Please design the rear half of a shielded RJ45 coupler's screen. It must earth the plug, join the front half electrically and pass on a 50 N cord pull. Datum: its rear face y 0, underside z 0, centreline x 0. Outside 14.5 × 16 mm.

It slides on from behind over a plastic block 14.0 × 15.5. A latch root 10.2 wide rises through the top from y 13.7. The plug is 11.68 wide, in an 11.9 × 6.8 opening at z 7; grooves beside it, 2.8 wide at z 5.25 and 8.75, reach x ±6.14, y 6.8, and open to ±6.2 at the mouth, with flared edges.

The front screen starts at y 17.6, with inner faces at x ±7.05 and z 0.2. Notches take its edge back to y 18.2: 3 wide in the sides at z 4.4 and 11.6, and 12.2 wide in the bottom. The plastic under its sides has pockets 3 wide at z 4.4 and 11.6, floors at x ±6.7, from y 16.5 to 20.9, and channels 1.9 wide underneath at x ±5.15, open right through to the rear. The front screen's bottom slot, 8.4 wide, should be closed towards the panel's back, y 23.2.

Half a million a year.

Screen, plug springs and joints can all come from one sheet, so this is 0.2 mm half-hard brass, stamped and folded in a progressive die, then nickel plated.

Four side tabs, 2.7 mm wide, step in by 0.35 mm and lie in the pockets under the front screen. Small pips 0.15 mm high fill the gap to its wall. The tabs stand 13.4 mm apart and the block is 14.0 wide, so the side walls spring out by 0.3 mm each as the shell slides on.

I don't trust sliding contact for the screen. Two tabs underneath, 1.5 mm wide, lie 0.1 mm inside the front screen's bottom and are soldered to it. With solder through the whole overlap of about 2.5 mm, 50 N gives 50 / (2 × 1.5 × 2.5) = 6.7 MPa.

Between them an apron 8 mm wide runs to y 22.8 and closes the slot, 0.4 mm short of the panel. The top is cut out 10.5 mm wide round the latch root. Four fingers at the window press on the plug.

The part in CadQuery (millimetres):

```python
"""Rear shell."""

from math import atan2, cos, degrees, radians, sin, tan
import cadquery as cq

WIDTH = 14.5
HEIGHT = 16
HOOK_W = 8
GAP = 0.05
JACK_Z = 7
SHEET, BEND_R, RELIEF_D = 0.2, 0.2, 0.7
SKIN, FOLD = SHEET / 2, BEND_R + SHEET
REAR_DEPTH = 17.5
SIDE_H, TOP_W = HEIGHT - 2 * (SHEET + GAP), WIDTH - 2 * (SHEET + GAP)
WINDOW_W, WINDOW_H, WINDOW_R = 13, 7.9, 0.15
STEP_W, STEP_Z, NOTCH_W = 6.9, 1.5, 4.9
FINGER_W, FINGER_PITCH, FINGER_R, FINGER_X = 2.6, 3.5, 0.4, 6.1
FINGER_L, FINGER_ANGLE, TOE_L, TOE_ANGLE = 5.5, 5, 0.6, 2
TAB_W = 2.7
TAB_PITCH = 7.2
JOGGLE_ANGLE = 35
TAB_Y, PIP_L, PIP_W, PIP_H, PIP_Y = 20.7, 1.5, 0.7, 0.15, 19.6  # the tabs' ends, with pips that the front shell lies on
LAP_W, LAP_X, LAP_GAP = 1.5, 5.15, 0.1  # two tabs underneath are soldered to the front shell and carry the screen
APRON_Y = 22.8  # the rear shell's bottom runs on between them and closes the slot in the front shell's bottom
DENT_L, DENT_W, DENT_H, DENT_Y = 1.8, 0.6, 0.15, 17  # oblong and clear of the tab's bend
CUTOUT_W, CUTOUT_Y, TOP_SHORT = 10.5, 12.6, 0.3
FINGER_Z = (JACK_Z - FINGER_PITCH / 2, JACK_Z + FINGER_PITCH / 2)
TAB_Z = ((HEIGHT - TAB_PITCH) / 2, (HEIGHT + TAB_PITCH) / 2)


def step(point, length, angle):
    """The point that lies length further on, at angle from the first axis."""
    return point[0] + length * cos(radians(angle)), point[1] + length * sin(radians(angle))


def joggled(wall, offset):
    """The middle line of a tab that steps in from a wall of the rear shell, as (across, y)."""
    corner = (wall, REAR_DEPTH + SHEET)
    foot = step(corner, offset / sin(radians(JOGGLE_ANGLE)), 90 + JOGGLE_ANGLE)
    return [(wall, REAR_DEPTH), corner, foot, (foot[0], TAB_Y)]


KNUCKLE = (FINGER_X, SKIN)
CREST = step(KNUCKLE, FINGER_L, 90 + FINGER_ANGLE)
FINGER_PATH = [(WINDOW_W / 2, SKIN), KNUCKLE, CREST, step(CREST, TOE_L, 90 + TOE_ANGLE)]
TAB_PATH, LAP_PATH = joggled(WIDTH / 2 - SKIN, SHEET + PIP_H), joggled(-SKIN, SHEET + LAP_GAP)
SEAT_X = TAB_PATH[-1][0] - SKIN


def mirrored(half):
    """A whole outline from its right half."""
    return half + [(-x, *rest) for x, *rest in reversed(half)]


def strip(workplane, path, breadth):
    """Sheet that is folded along a middle line, with its breadth centred on the workplane."""
    angles = [degrees(atan2(b[1] - a[1], b[0] - a[0])) for a, b in zip(path, path[1:])]
    # the ends of the straight runs, each with its direction
    line = [(path[0], angles[0])]
    for corner, before, after in zip(path[1:], angles, angles[1:]):
        reach = (BEND_R + SKIN) * tan(radians(abs(after - before) / 2))
        line += [(step(corner, -reach, before), before), (step(corner, reach, after), after)]
    line.append((path[-1], angles[-1]))
    left = [step(point, SKIN, angle + 90) for point, angle in line]
    right = [step(point, SKIN, angle - 90) for point, angle in line]

    section = workplane.workplane(offset=-breadth / 2).moveTo(*right[0])
    for edge in (left, right[::-1]):
        section = section.lineTo(*edge[0]).lineTo(*edge[1])
        for bend_end, run_end in zip(edge[2::2], edge[3::2]):
            section = section.tangentArcPoint(bend_end, relative=False).lineTo(*run_end)
    return section.close().extrude(breadth)


def bead(origin, facing, length, width, height):
    """One face of an upright emboss that stands on a side wall and faces along x, 1 or -1."""
    return (
        cq.Workplane(cq.Plane(origin, (0, 1, 0), (facing, 0, 0)))
        .slot2D(length, width, 90)
        .extrude(height, taper=45)
        .faces(">X" if facing > 0 else "<X")
        .edges()
        .fillet(BEND_R)
    )


def window_outline():
    """The plug window as (x, z); its notch runs out through the bottom fold."""
    sill = JACK_Z - WINDOW_H / 2
    half = [(NOTCH_W / 2, -SHEET), (NOTCH_W / 2, STEP_Z), (STEP_W / 2, STEP_Z), (STEP_W / 2, sill),
            (WINDOW_W / 2, sill), (WINDOW_W / 2, sill + WINDOW_H)]
    return mirrored(half)


def finger_pair(z):
    return (
        strip(cq.Workplane("XY", origin=(0, 0, z)), FINGER_PATH, FINGER_W)
        .faces(">Y")
        .edges("not |Z")
        .fillet(FINGER_R)
        .mirror("YZ", union=True)
    )


def shell(depth):
    """The shell's body: a face with its window and ground fingers, and four walls folded from it."""
    centre = (0, 0, HEIGHT / 2)
    box = cq.Workplane("XZ", origin=centre).rect(WIDTH - 2 * FOLD, HEIGHT - 2 * FOLD).extrude(-SHEET)
    # side walls, then top and bottom
    for plane, middle, span, breadth in (("XY", "YZ", WIDTH, SIDE_H), ("ZY", "XY", HEIGHT, TOP_W)):
        path = [(span / 2 - FOLD - GAP, SKIN), (span / 2 - SKIN, SKIN), (span / 2 - SKIN, depth)]
        wall = strip(cq.Workplane(plane, origin=centre), path, breadth)
        box = box.union(wall).union(wall.mirror(middle, centre))
    # round reliefs where the folds meet
    for x in (-1, 1):
        for z in (-1, 1):
            corner = (x * (WIDTH / 2 - FOLD), FOLD, HEIGHT / 2 + z * (HEIGHT / 2 - FOLD))
            relief = (
                cq.Workplane(cq.Plane(corner, normal=(x, -1, z)))
                .workplane(offset=-2 * FOLD)
                .circle(RELIEF_D / 2)
                .extrude(4 * FOLD)
            )
            box = box.cut(relief)
    window = (
        cq.Workplane("XZ")
        .polyline(window_outline())
        .close()
        .extrude(-FOLD)
        .edges("|Y")
        .fillet(WINDOW_R)
    )
    box = box.cut(window)
    for z in FINGER_Z:
        box = box.union(finger_pair(z))
    return box


rear = shell(REAR_DEPTH)

# the top is cut out round the latch
cutout = (
    cq.Workplane("XY", origin=(0, CUTOUT_Y + REAR_DEPTH / 2, HEIGHT))
    .rect(CUTOUT_W, REAR_DEPTH)
    .extrude(-SHEET)
    .edges("|Z")
    .fillet(WINDOW_R)
)
top_end = cq.Workplane("XY", origin=(0, REAR_DEPTH, HEIGHT)).rect(WIDTH, 2 * TOP_SHORT).extrude(-SHEET)
rear = rear.cut(cutout).cut(top_end)

for z in TAB_Z:
    tab = strip(cq.Workplane("XY", origin=(0, 0, z)), TAB_PATH, TAB_W)
    rear = rear.union(tab).union(tab.mirror("YZ"))

for side in (-1, 1):
    for z in TAB_Z:
        dent = bead((side * (WIDTH / 2 - SHEET), DENT_Y, z), -side, DENT_L, DENT_W, DENT_H)
        rear = rear.union(dent).cut(dent.translate((side * SHEET, 0, 0)))
        pip = bead((side * (SEAT_X + SHEET), PIP_Y, z), side, PIP_L, PIP_W, PIP_H)
        rear = rear.union(pip).cut(pip.translate((-side * SHEET, 0, 0)))

# solder laps and apron
for x in (-LAP_X, LAP_X):
    rear = rear.union(strip(cq.Workplane(cq.Plane((x, 0, 0), (0, 0, -1), (1, 0, 0))), LAP_PATH, LAP_W))
apron = cq.Workplane("XY", origin=(0, REAR_DEPTH, 0)).box(
    HOOK_W, APRON_Y - REAR_DEPTH, SHEET, centered=(True, False, False)
)
rear = rear.union(apron)

result = rear
```
